- Seals an end plate to a camera or lamp housing on an outdoor robot, against hose water.
- Housing end: 84 mm wide and 94 mm high, with flanks 56 mm long, arched top and bottom, and a 4 mm wall. The four corners between flanks and arches are rounded to 10 mm, which leaves 48 mm of each flank straight. Datum: its centre.
- A groove 1 mm deep and 2 mm wide runs along the outside of each flank, 24 mm above the centre, and out through the end face.
- In its corners are pads with blind M3 threads, 35 mm to each side and 23 mm up and down.
- End plate: the same outline, aluminium, 7 mm thick.
- Washers of 5 mm diameter round the screws hold the gap at 1.6 mm.
- A camera or lamp slides in through the opening, so nothing may hang into it.
- Sun, frost and cleaning agents.
- 200 a year.

With a stiff 7 mm plate and screws no more than 70 mm apart, solid rubber can be pressed evenly, and it lasts better in an outdoor joint than foam. EPDM stands sun, frost and cleaners.

The sheet is 2 mm thick. The washers stop it at 1.6 mm, a squeeze of a fifth, so nobody can crush it by overtightening.

Its shape follows the housing's end: a band 4 mm wide all round, which widens at the four corner pads. There it has 5 mm holes, so that the washers sit on metal. Outside each hole 4.5 mm of rubber remains toward the flank (at the upper two the housing's groove leaves 3.5 mm of it pressed), but on the inside only 2.5 mm. That inner land is the weak place if water gets past a screw head.

The gasket is symmetrical left to right and top to bottom, so it can't be fitted wrongly and one shape does both ends of both housings. It is laser cut from sheet, without a die.

The part in FreeCAD (millimetres):

```python
"""Pod gasket."""

import math

import FreeCAD as App
import Part
from FreeCAD import Vector

STOP_WASHER = {3: 5, 4: 7, 5: 9}
POD_W = 84
POD_H = 94
POD_FLANK = 56
POD_WALL = 4
POD_GASKET = 2
POD_SCREWS = (70, 46)
DOWN = Vector(0, 0, -1)


def grid(a, b):
    """The corners of a rectangle a by b."""
    return [Vector(i * a / 2, j * b / 2, 0) for i in (-1, 1) for j in (-1, 1)]


def holes(shape, points, way, d, depth):
    """Plain holes into the face that looks along way."""
    return shape.cut([Part.makeCylinder(d / 2, depth, p, -way) for p in points])


def pod_outline(inset=0):
    x, y, top = POD_W / 2, POD_FLANK / 2, POD_H / 2
    corner = 10

    # the arc over the top, through the corners of the flanks
    radius = (x**2 + (top - y) ** 2) / (2 * (top - y))
    centre_y = top - radius

    # the rounding between flank and arc
    cx = x - corner
    rise = math.sqrt((radius - corner) ** 2 - cx**2)
    cy = centre_y + rise
    angle = math.atan2(rise, cx)

    x, top, corner = x - inset, top - inset, corner - inset
    mx, my = cx + corner * math.cos(angle / 2), cy + corner * math.sin(angle / 2)
    tx, ty = cx + corner * math.cos(angle), cy + corner * math.sin(angle)

    # counterclockwise, one flank and the arc after it at a time
    edges = []
    for s in (1, -1):
        flank_start, flank_end = Vector(s * x, -s * cy, 0), Vector(s * x, s * cy, 0)
        arc_start, arc_end = Vector(s * tx, s * ty, 0), Vector(-s * tx, s * ty, 0)
        next_flank = Vector(-s * x, s * cy, 0)
        edges += [
            Part.LineSegment(flank_start, flank_end).toShape(),
            Part.Arc(flank_end, Vector(s * mx, s * my, 0), arc_start).toShape(),
            Part.Arc(arc_start, Vector(0, s * top, 0), arc_end).toShape(),
            Part.Arc(arc_end, Vector(-s * mx, s * my, 0), next_flank).toShape(),
        ]
    return Part.Face(Part.Wire(edges))


def screw_pad(centre, height):
    pad = Part.makeBox(14, 20, height, centre - Vector(7, 10, 0))
    upright = [e for e in pad.Edges if e.BoundBox.XLength < 0.01 and e.BoundBox.YLength < 0.01]
    return pad.makeFillet(4, upright)


def make_pod_gasket():
    up = Vector(0, 0, POD_GASKET)
    pads = [screw_pad(p, POD_GASKET) for p in grid(POD_SCREWS[0] + 4, POD_SCREWS[1] + 10)]
    hollow = pod_outline(POD_WALL).extrude(up).cut(pads)
    gasket = pod_outline().extrude(up).cut(hollow)
    return holes(gasket, grid(*POD_SCREWS), DOWN, STOP_WASHER[3], POD_GASKET)


result = make_pod_gasket()
Part.show(result)
```
